Design the fixed core of a tiny outer-rotor motor that also closes the end of a fork's round pod. Count z along the shaft, inward.

- Pod: 14.4 mm outside, 12.7 bore, rim at z 0.85. A lug 1.35 mm wide on the rim sets the angle: 35° clockwise from the key flat, seen from the rotor.
- Closing disc, stuck on outside: 13.2 mm across, 0.3 thick, underside at z 0.45. It must lift off for repair.
- Sensor board: 0.4 mm thick, back at z 1.45, bore 6.8 with a flat. Solder joints cover its back beyond 3.4 mm from the axis, toward the flat and opposite.
- Iron stack: z 3.25 to 5.0, bore 6.0, with a flat 2.87 mm off centre.
- Two bearings, 2 × 5 × 2.3 mm, at z 0.75 and 3.25, with a 0.2 mm shim between.
- Rotor floor at z 6.0.

Peak torque is 2.4 mN·m. The rim is visible and should be black. 300,000 a year.

Bearings, stack and pod must share one axis, so the part is turned from aluminium 6061-T6, and the flats and slot are milled.

One 5.005 mm bore takes both bearings, which keeps them in line; a lip of 0.25 mm at the inner end stops them. Outside, the tube is 5.96 mm for the stack, with a step of 6.7 mm that carries the board and ends at z 3.25, where the stack seats. One flat, 2.85 mm off centre, clocks both. The tube ends at z 5.8, 0.2 mm short of the rotor's floor.

The flange has a 12.66 mm spigot in the pod and a 14.4 mm rim on it. Two flats at 3.4 mm cut the spigot back from the solder joints.

A 1.5 mm slot in the rim takes the lug, and lets a blade in under the disc, which lies in a 13.4 mm rebate. The rim is anodised black.

The part in CadQuery (millimetres):

```python
"""Pitch base."""

import cadquery as cq

GLUE = 0.04  # play of a bonded seat, on the diameter
BEARING_FIT = 0.005  # play of a bearing in its seat and on its shaft, which retaining compound fills
FINE_LEAD_IN = 0.15
FLANGE_T = 1.45
FLANGE_FLAT = 3.4
STEP_D, TUBE_SEAT, KEY_FLAT = 6.7, 6, 2.85  # one flat along tube and step clocks the stack and the Hall board
TUBE_D, LIP_BORE, LIP_T = TUBE_SEAT - GLUE, 4.4, 0.25  # the bearings stop on a lip at the tube's end
STACK_Z = 3.25  # leaves a running gap between the coils' ends and the yoke's floor
BEARING_D = 5
BEARING_W = 2.3
HUB_BEARING_Z = 3.25
BEARING_SEAT = BEARING_D + BEARING_FIT
LIP_Z = HUB_BEARING_Z + BEARING_W
TUBE_TOP = LIP_Z + LIP_T
PITCH_CAP_Z, PITCH_SEAT_Z = 0.45, 0.85  # the pitch base closes its pod: faces under the cap and on the pod's rim
POD_D = 14.4
POD_BORE = 12.7
CAP_T = 0.3
POD_EDGE_R = 0.3
CAP_SEAT = 13.4
PITCH_SPIGOT = POD_BORE - GLUE
POD_KEY_ANGLE, POD_KEY_SLOT = 55, 1.5  # a lug on the right pod's rim clocks the pitch base
FAR = 50  # beyond any piece


def tube_outline(flange):
    """From the flange's edge over the step for the Hall board to the end of the tube for the stack."""
    tube, edge = TUBE_D / 2, FINE_LEAD_IN
    return [(flange / 2, FLANGE_T - edge), (flange / 2 - edge, FLANGE_T), (STEP_D / 2, FLANGE_T), (STEP_D / 2, STACK_Z), (tube, STACK_Z), (tube, TUBE_TOP - edge), (tube - edge, TUBE_TOP)]


def stator_base(flange, *back):
    """One bore takes both bearings. back: the corners from its mouth out to the flange."""
    seat, end = BEARING_SEAT / 2, back[0][1]
    corners = [*back, *tube_outline(flange), (LIP_BORE / 2, TUBE_TOP), (LIP_BORE / 2, LIP_Z), (seat, LIP_Z), (seat, end + FINE_LEAD_IN), (seat + FINE_LEAD_IN, end)]
    return cq.Workplane("XZ").polyline(corners).close().revolve(360, (0, 0, 0), (0, 1, 0))


end = PITCH_CAP_Z - CAP_T
base = stator_base(
    PITCH_SPIGOT,
    (CAP_SEAT / 2, PITCH_CAP_Z), (CAP_SEAT / 2, end), (POD_D / 2, end), (POD_D / 2, PITCH_SEAT_Z), (PITCH_SPIGOT / 2, PITCH_SEAT_Z),
)
base = base.faces("<Z").edges(cq.selectors.RadiusNthSelector(-1)).fillet(POD_EDGE_R)

for turn, flat, z in ((0, KEY_FLAT, FLANGE_T), (0, FLANGE_FLAT, PITCH_SEAT_Z), (180, FLANGE_FLAT, PITCH_SEAT_Z)):  # the flange's flats bare the Hall board's land and vias
    beyond = cq.Workplane("XY").box(FAR, FAR, FAR, centered=(True, False, False)).translate((0, flat, z))
    base = base.cut(beyond.rotate((0, 0, 0), (0, 0, 1), turn))

key = (  # takes the pod's lug, and a blade to lift the cap
    cq.Workplane("XY")
    .transformed(rotate=(0, 0, POD_KEY_ANGLE))
    .center(POD_D / 2, 0)
    .slot2D(POD_D - PITCH_SPIGOT + POD_KEY_SLOT, POD_KEY_SLOT)
    .extrude(FLANGE_T)
)

result = base.cut(key)
```
